A hollow stainless steel hinge post, 30 × 20 mm outside, needs a solid end that ties it to the deck of a benchtop machine and lets cables through; 200 a year. The post's end has a socket of 26 × 16 mm with 3.5 mm corner radii, 8 mm deep, and must itself sit flat on the 3 mm deck, which has two 4.2 mm holes 8.5 mm to the left and right of the post's axis and a 7.5 mm cable hole on the axis; a bought cable sleeve for a 7 mm hole grips deck and part together over 11 mm. The open lid on the post tips it backward with about 4 N m, in dry indoor air.

The post's thin walls can't hold screws, so a block milled from stainless bar fills its end and is welded in. Being the same steel as the post, it welds readily.

At 25.8 × 15.8 mm it has 0.1 mm of play on each side, and a 0.3 mm chamfer leads it into the socket. It is 8 mm thick, flush with the post's end, which also gives the cable sleeve its 11 mm grip with the deck. A weld bead on that face would make the post rock. Each long side therefore has a rebate of 2.5 × 2.5 mm in which the weld lies.

Two M4 threads take screws from below the deck. The post tips about its rear edge, 10 mm behind them, so each screw pulls with 4 N m / 10 mm / 2 = 200 N, on 7 mm of thread with M4 × 10 screws. The 7 mm cable hole between them leaves 3 mm of metal on either side.

The model, in OpenSCAD:

```openscad
// Post foot.

$fn = 96;

eps = 0.01;

SIDES = [-1, 1];
POST_W = 30;
POST_FOOT_H = 8;
WELD_REBATE = 2.5;
LEAD_HOLE = 7;
POST_SOCKET = [26, 16];  // milled into the tube's end, clear of its seam and of a wall 10% off
POST_SOCKET_R = 3.5;
POST_FOOT_PLAY = 0.2;
POST_FOOT_LEAD = 0.3;
POST_SCREWS = [for (s = SIDES) [s * 8.5, 0]];

// Flush in the post's socket, with a rebate along each side for its welds
length = POST_SOCKET[0] - POST_FOOT_PLAY;
width = POST_SOCKET[1] - POST_FOOT_PLAY;

module corner() {
    cylinder(h = POST_FOOT_H - POST_FOOT_LEAD, r = POST_SOCKET_R);
    translate([0, 0, POST_FOOT_H - POST_FOOT_LEAD])
        cylinder(h = POST_FOOT_LEAD, r1 = POST_SOCKET_R, r2 = POST_SOCKET_R - POST_FOOT_LEAD);
}

module hole(r) {
    translate([0, 0, -eps])
        cylinder(h = POST_FOOT_H + 2 * eps, r = r);
}

module foot() {
    difference() {
        hull()
            for (x = SIDES, y = SIDES)
                translate([x * (length / 2 - POST_SOCKET_R), y * (width / 2 - POST_SOCKET_R), 0])
                    corner();
        for (s = SIDES)
            translate([0, s * width / 2, 0])
                cube([POST_W, 2 * WELD_REBATE, 2 * WELD_REBATE], center = true);
        hole(LEAD_HOLE / 2);
        for (p = POST_SCREWS)
            translate(p)
                hole(2);
    }
}

foot();
```
